This is the round cap in the top of a toy astronaut's helmet. The helmet is two half shells that close round the cap from front and rear. Heights are from the cap's seat inside the shells.
- Room under the helmet's roof: 36.0 mm across and at least 1.45 mm high. The opening above it is 33.0 mm across.
- The helmet's outside meets the opening 4 to 5.5 mm above the seat, and the cap should carry its curve on.
- The seat is two ledges 14 mm wide, one in front and one behind.
- At the rear a key 1.6 mm wide crosses that room, from 16.8 mm off the axis outward. The cap must not turn.
- The toy weighs 420 g and may fall 0.85 m onto its head (3.5 J).
- A child must not be able to pull the cap out.
- Yearly need: 200,000.

Since the shells close round the cap, a flange can hold it with no screw or glue. It is 35.6 mm across and 1.2 mm thick, so it fits the room under the roof with a little play and can't pass the 33 mm opening. A notch 2 mm wide in its edge takes the rear key.

Above the flange the body is 32.8 mm across, which leaves 0.1 mm all round. Its side ends 5.5 mm above the foot, level with the highest part of the helmet's edge, and the top domes up to 8.7 mm. In a fall the dome passes the blow down a 1.5 mm skirt to the ledges. Whether that is enough needs a drop test.

It is moulded in ABS and hollow from below, 1.8 mm thick at the centre, so the wall stays even. The mould parts on the flange, which the helmet hides. A shallow slot decorates the top and leaves 1 mm under it.

The part in FreeCAD (millimetres):

```python
"""Crown. The disc in the helmet's top, about its own axis; its flange lies under the shells.

Z points up, and the foot, which rests on the seat, lies at Z = 204.6. Y points to the helmet's rear.
"""

import FreeCAD as App
import Part
from FreeCAD import Vector

CROWN_R, CROWN_TOP, CROWN_FOOT = 16.4, 213.3, 204.6


def spline(points):
    curve = Part.BSplineCurve()
    curve.interpolate(points)
    return curve.toShape()


def turned(edges):
    """A closed profile in the XZ plane turned about Z."""
    return Part.Face(Part.Wire(edges)).revolve(Vector(0, 0, 0), Vector(0, 0, 1), 360)


def slot(length, width):
    """A slot's face about the origin, along X, with its overall length."""
    r = width / 2
    x = length / 2 - r
    return Part.Face(Part.Wire([
        Part.makeLine(Vector(-x, -r, 0), Vector(x, -r, 0)),
        Part.Arc(Vector(x, -r, 0), Vector(x + r, 0, 0), Vector(x, r, 0)).toShape(),
        Part.makeLine(Vector(x, r, 0), Vector(-x, r, 0)),
        Part.Arc(Vector(-x, r, 0), Vector(-x - r, 0, 0), Vector(-x, -r, 0)).toShape(),
    ]))


top, foot = CROWN_TOP, CROWN_FOOT

outer = [Vector(0, 0, top), Vector(8, 0, top - 0.7), Vector(13, 0, top - 1.9), Vector(CROWN_R - 0.1, 0, top - 3.2)]
inner = [Vector(CROWN_R - 1.6, 0, top - 4.3), Vector(8, 0, top - 2.5), Vector(0, 0, top - 1.8)]
flange = Part.makePolygon([
    outer[-1],
    Vector(CROWN_R, 0, foot + 1.3),
    Vector(CROWN_R + 1.4, 0, foot + 1.2),
    Vector(CROWN_R + 1.4, 0, foot),
    Vector(CROWN_R - 1.5, 0, foot),
    inner[0],
])
crown = turned([spline(outer)] + flange.Edges + [spline(inner), Part.makeLine(inner[-1], outer[0])])

profile = slot(13, 1.8)
profile.Placement = App.Placement(Vector(2, 0, top - 0.8), App.Rotation(Vector(0, 0, 1), -50))
crown = crown.cut(profile.extrude(Vector(0, 0, 2)))

crown = crown.cut(Part.makeBox(2, 2.8, 3, Vector(-1, CROWN_R + 0.2, foot - 1)))  # key notch

result = crown
Part.show(result)
```
